The valves of a take-out robot ride on its vertical arm, on an upright plate 6.35 mm thick that stands off to the left. We need the piece that holds this plate to the arm.

Datum is the arm's left side face. The arm's wall can take threads along a vertical line, 62.5 mm in front of the valve plate's rear face. The valve plate reaches to within 19 mm of the arm. With everything on it, it weighs about 3 kg, centred 192 mm left of the datum. It goes up and down at up to 27 m/s², and sideways and fore-and-aft at up to 9 m/s², all day. Weight on this axis counts directly against payload. 400 a year.

Two faces at right angles, one on the arm's side and one behind the valve plate, make this a plain angle with one bend. I cut it from 4.76 mm 5052-H32, which takes the 6 mm bend radius and weighs a third of steel.

Height does the work. Under full lift the plate pulls with 3 x 36.8 = 110 N at 192 mm, a moment of 21 N m in its own plane. Screws spread over 220 mm turn that into about 96 N each, so the angle is 275 mm high, with three holes in each leg.

Fore-and-aft shaking bends the corner with about 5 N m. Over 275 mm of 4.76 mm sheet that is 5 MPa. The short leg is 40 mm, with its holes 27 mm from the arm.

The part in OpenSCAD (millimetres):

```openscad
// Valve angle.

$fn = 96;

STRAP = 4.76;
PLATE_THIN = 6.35;
PLATE = 19.05;
BEND_R = 6;
CLEAR_5 = 5.5;
CLEAR_6 = 6.6;
GUIDE_Y_HEIGHT = 36;
SEAT = 2.5;
CHAIN_PLATE_Y = -74;
MAST_W = 64;
ANGLE_H = 275;
ANGLE_BOLTS = [-110, 0, 110];
ANGLE_Y = 59;
ANGLE_X = -59;
LINK_PITCH = 46;
CHAIN_H = 35;
CHAIN_BEND = 7;  // the bend takes this many links

MAST_Y = PLATE - SEAT + GUIDE_Y_HEIGHT;
VALVE_Y = CHAIN_PLATE_Y + CHAIN_H + LINK_PITCH / sin(90 / CHAIN_BEND) - MAST_Y;

eps = 0.01;

function arc(center, radius, from, to, steps = 24) =
    [for (i = [0 : steps])
        let (a = from + (to - from) * i / steps)
        center + radius * [cos(a), sin(a)]];

module profile() {
    t = STRAP;
    r = BEND_R;
    bend = [-t - r, -r];
    low = ANGLE_Y - 14 - VALVE_Y - PLATE_THIN;
    leg_end = ANGLE_X + MAST_W / 2 - 13;
    polygon(concat(
        [[0, low]],
        arc(bend, r + t, 0, 90),
        [[leg_end, t], [leg_end, 0]],
        arc(bend, r, 90, 0),
        [[-t, low]]
    ));
}

module valve_angle() {
    difference() {
        linear_extrude(ANGLE_H, center = true) profile();
        for (z = ANGLE_BOLTS) {
            translate([-STRAP - eps, ANGLE_Y - VALVE_Y - PLATE_THIN, z])
                rotate([0, 90, 0])
                    cylinder(d = CLEAR_5, h = STRAP + 2 * eps);
            translate([ANGLE_X + MAST_W / 2, STRAP + eps, z])
                rotate([90, 0, 0])
                    cylinder(d = CLEAR_6, h = STRAP + 2 * eps);
        }
    }
}

valve_angle();
```
